Cables pass from the electrical cabinet into our honing machine through a steel duct. Where the duct goes through the machine's rear wall there is a gap, and oil mist must not escape there. Design the seal for it; 25 a year.

Everything is centred on the duct's axis.

- Duct: rectangular, 200 mm wide and 100 mm high outside, with 6 mm corner radii. Its end stands 15 mm inside the wall.
- Wall: painted sheet steel, with an opening of 204 × 104 mm. The inner face is flat and free for at least 30 mm round the opening.

The seal is fitted to the wall first. The cabinet, with its duct, is then pushed up from behind and lined up until the duct stands central. There is no pressure, only mineral oil mist and some vibration.

The gap is only 2 mm wide all round, but it varies with the cabinet's position, so the seal has to give. A flat frame of 3 mm rubber does that for the first 0.3 mm, and a bead of sealant has to take the rest. NBR withstands mineral oil, and a laser cuts it from sheet without a mould, which 25 pieces a year would not repay.

The opening is 199.4 × 99.4 mm, 0.3 mm smaller than the duct on every side, with the duct's own 6 mm corner radius. The rubber therefore grips a centred duct all the way round. Further than 0.3 mm off centre one side opens, and a whole cabinet can't be relied on to stand that closely: at 1 mm off, a slit of 0.7 mm lets the mist out. The rubber alone therefore doesn't seal, and a bead of sealant is part of the joint. Line the cabinet up to within 1 mm, wipe the rubber and the duct free of grease, then lay a 5 mm bead of oil-resistant elastic sealant from inside the machine, all round the joint between rubber and duct. Where the slit is 0.7 mm wide, the bead still has 4.3 mm of rubber to hold on to, and it gives with the vibration. Let it cure before the machine runs. If the cabinet is ever moved, cut the bead and lay a new one.

Outside, the frame measures 240 × 140 mm with 10 mm corners. That leaves 18 mm on the wall beyond the opening, a broad enough strip to glue. It sits on the inner face, so the duct's end still stands 12 mm clear of it, which leaves room for the bead.

The part in CadQuery (millimetres):

```python
"""Duct collar. Glued inside the rear wall, it closes the gap round the duct, with a bead of sealant on the joint."""

import cadquery as cq

TUBE_WALL = 3
DUCT_W = 200
DUCT_H = 100
DUCT_COLLAR = (20, 3)
SEAL_FIT = 0.3

lap, thick = DUCT_COLLAR

opening = (
    cq.Workplane("XY")
    .rect(DUCT_W - 2 * SEAL_FIT, DUCT_H - 2 * SEAL_FIT)
    .extrude(thick)
    .edges("|Z")
    .fillet(2 * TUBE_WALL)
)

collar = (
    cq.Workplane("XY")
    .rect(DUCT_W + 2 * lap, DUCT_H + 2 * lap)
    .extrude(thick)
    .edges("|Z")
    .fillet(lap / 2)
    .cut(opening)
)

result = collar
```
